We need the end fitting that couples a robot's upper arm tube to its elbow housing. z = 0 is the face against the housing.

- Housing: a 90 mm recess, 4 mm deep, in a face 117 mm across. Ten M4 hexagon bolts on a 103 mm circle are already in it, half a turn loose. Their washers are 8 mm across, the heads 8.1 over corners, and both together 3.3 high. The fitting must go on and off over them, with an open spanner from outside.
- One M3 x 10 screw comes from the housing at 45° and locks the angle. Its head bears at z = -2.5, 57 mm from the axis and at 222° about z, and it runs inward. The bolts stand at 18°, 54° and so on.
- Tube: 110 mm outside, bored 105 x 26 deep, its end at z = 15.5. It is bonded on, with four 4 mm cross pins 12 mm from its end.
- A closing ring, 113.2 mm inside and 6.2 wide, covers the spanner's gap.

Wires pass through the middle. Bending stays below 404 N m. 1,500 a year.

Nearly everything here is round and must be concentric, so it is turned from 6061-T6 and then milled and drilled.

The bolts can't be reached from inside, so the 4 mm rim has ten keyholes. The heads pass 9 mm openings, and a 10° twist brings them over 4.5 mm slots. Behind the rim a 5 mm groove takes the 3.3 mm heads and the spanner. A 1.5 mm step at 113.2 mm carries the closing ring. The slanted M3 thread in the rim stops the twist from undoing.

An 89.85 mm spigot centres the face. On the other side a 104.85 mm spigot, 25 mm long, leaves 0.075 mm for glue in the tube.

The groove's floor, 85 mm outside and 75 inside, is the piece's weakest full ring: 404,000 / 23,700 = 17 MPa. But it stands 11.5 mm inside the bolts, and the hardest-pulled bolt bears 4 x 404,000 / (10 x 103) = 1,570 N. If nothing else took that lever, a tenth of the ring, 25.1 mm long and 5 thick, would bend at 1,570 x 11.5 / 105 = 172 MPa. Together that is 189 MPa, still under the 240 MPa at which 6061-T6 yields. The 75 mm hole leaves ample way for wires.

The part in FreeCAD (millimetres):

```python
"""Upper arm neck. The tube's end at the elbow, with keyholes and a groove for the housing's bolts."""

import FreeCAD as App
import Part
from FreeCAD import Vector
import math

CLEAR = {2: 2.4, 2.5: 2.9, 3: 3.4, 4: 4.5, 5: 5.5, 6: 6.6, 8: 9, 12: 13.5}
FLATS = {3: 5.5, 4: 7, 6: 10, 8: 13, 12: 18}
MILLED_PLAY = 0.15
TUBE_BOND = 0.15  # in a tube's bored end
LEAD = 0.4  # lead-in chamfer
LIP = 1.5  # step that carries the closing ring
PILOT = 1.5  # spigot that centres a flange in a port
SLIDE_T = 1
COVER_T = 1.5
KEY_TURN = 10  # twist that locks a seam's keyholes
# the slanted screw that clocks a seam and locks its twist
ALIGN_SCREW = 3
ALIGN_SLANT = 45
ALIGN_BEHIND = 2.5
ALIGN_INSET = 1.5
ALIGN_SPOT = 3.5

# the medium joint module
MEDIUM_D = 118
MEDIUM_RIM = 4
MEDIUM_GROOVE = 5
MEDIUM_PILOT = 90
SEAM_SCREW = 4
SEAM_N = 10
SEAM_PCD = 103
GEAR_SPLINE = 85
PORT_R = MEDIUM_D / 2 - 0.5
RING_D = MEDIUM_D + 0.2
LIP_D = RING_D - 2 * (COVER_T + SLIDE_T)

UPPER_TUBE_D = 110
UPPER_TUBE_BORE = 105  # the ends' bore and lap
UPPER_TUBE_LAP = 25
TUBE_FLANGE_WALL = 3.5
NECK_COLLAR = 5
# solid grooved pins, driven flush with wet epoxy, clock the upper arm's ends, back up the bond and shut their holes
TUBE_PIN_AT = 12
TUBE_PIN_N = 4
TUBE_PIN_D = 4

ORIGIN = Vector(0, 0, 0)
Z = Vector(0, 0, 1)


def corners(outline):
    """An outline of (diameter, z) or (diameter, z, chamfer) as points on the XZ plane."""
    points, out = [Vector(row[0] / 2, 0, row[1]) for row in outline], []
    for k, row in enumerate(outline):
        here, sides = points[k], (points[k - 1], points[(k + 1) % len(points)])
        out += [here + (side - here).normalize() * row[2] for side in sides] if len(row) > 2 else [here]
    return out


def turned(outline):
    points = corners(outline)
    return Part.Face(Part.makePolygon(points + [points[0]])).revolve(ORIGIN, Z, 360)


def polar(radius, angle, z=0):
    a = math.radians(angle)
    return Vector(radius * math.cos(a), radius * math.sin(a), z)


def bolt_circle(n):
    """n angles that straddle the x axis."""
    return [(k + 0.5) * 360 / n for k in range(n)]


def along_slant(deep):
    return deep / math.cos(math.radians(ALIGN_SLANT))


def align_depth():
    """From the screw's seat to where its thread has passed a keyhole flange's rim."""
    return along_slant(ALIGN_BEHIND + MEDIUM_RIM) + 2.3


ALIGN_SPOT_DEEP = round(along_slant(ALIGN_BEHIND) + ALIGN_SPOT / 2 * math.tan(math.radians(ALIGN_SLANT)) + 0.1, 1)


def align_thread():
    """Drill and tap start on a spot face. The screw stands between two keyholes."""
    slant = math.radians(ALIGN_SLANT)
    seat = Vector(PORT_R - ALIGN_INSET, 0, -ALIGN_BEHIND)
    inward = Vector(-math.sin(slant), 0, math.cos(slant))
    hole = Part.makeCylinder(ALIGN_SCREW / 2, align_depth(), seat, inward)
    spot = Part.makeCylinder(ALIGN_SPOT / 2, ALIGN_SPOT_DEEP, seat, inward)
    return hole.fuse(spot).rotated(ORIGIN, Z, 186 + 360 / SEAM_N)


def keyhole_d():
    return math.ceil(FLATS[SEAM_SCREW] / math.cos(math.pi / 6) + 0.3)


def keyholes():
    """The bolts' heads pass the wide ends; a twist brings them onto the narrow ones."""
    r, narrow, wide = SEAM_PCD / 2, CLEAR[SEAM_SCREW] / 2, keyhole_d() / 2
    inner, outer = r - narrow, r + narrow

    # angles at which the slot's sides run into the wide end
    def side_end(side):
        return KEY_TURN - math.degrees(math.acos((r**2 + side**2 - wide**2) / (2 * r * side)))

    inner_end, outer_end = side_end(inner), side_end(outer)
    a, b = polar(inner, 0), polar(outer, 0)
    c, d = polar(outer, outer_end), polar(inner, inner_end)
    far = polar(r, KEY_TURN) + polar(wide, KEY_TURN + 90)
    outline = Part.Wire([
        Part.Arc(a, Vector(r, -narrow, 0), b).toShape(),
        Part.Arc(b, polar(outer, outer_end / 2), c).toShape(),
        Part.Arc(c, far, d).toShape(),
        Part.Arc(d, polar(inner, inner_end / 2), a).toShape(),
    ])
    keyhole = Part.Face(outline).extrude(Vector(0, 0, MEDIUM_RIM))
    return [keyhole.rotated(ORIGIN, Z, angle) for angle in bolt_circle(SEAM_N)]


def neck_length():
    return MEDIUM_RIM + MEDIUM_GROOVE + LIP + NECK_COLLAR


def cross_holes():
    """From the tube's outside, for the pins of its end."""
    z = neck_length() + TUBE_PIN_AT
    return [Part.makeCylinder(TUBE_PIN_D / 2, 8, polar(UPPER_TUBE_D / 2, angle, z), polar(-1, angle))
            for angle in bolt_circle(TUBE_PIN_N)]


def tube_neck_outline():
    spigot, bore, way = UPPER_TUBE_BORE - TUBE_BOND, UPPER_TUBE_BORE - 2 * TUBE_FLANGE_WALL, GEAR_SPLINE - 10
    step, shoulder = MEDIUM_RIM + MEDIUM_GROOVE, neck_length()
    end = shoulder + UPPER_TUBE_LAP
    return [(way, -PILOT, LEAD), (MEDIUM_PILOT - MILLED_PLAY, -PILOT, LEAD), (MEDIUM_PILOT - MILLED_PLAY, 0),
            (2 * PORT_R, 0, LEAD), (2 * PORT_R, MEDIUM_RIM), (GEAR_SPLINE, MEDIUM_RIM), (GEAR_SPLINE, step),
            (LIP_D, step), (LIP_D, step + LIP), (2 * PORT_R, step + LIP), (2 * PORT_R, step + LIP + 1),
            (UPPER_TUBE_D, shoulder), (spigot, shoulder),
            (spigot, end, 1), (bore, end, LEAD), (bore, shoulder), (way, shoulder, LEAD)]


neck = turned(tube_neck_outline())
neck = neck.cut(keyholes())
neck = neck.cut(align_thread())
neck = neck.cut(cross_holes())

result = neck
Part.show(result)
```
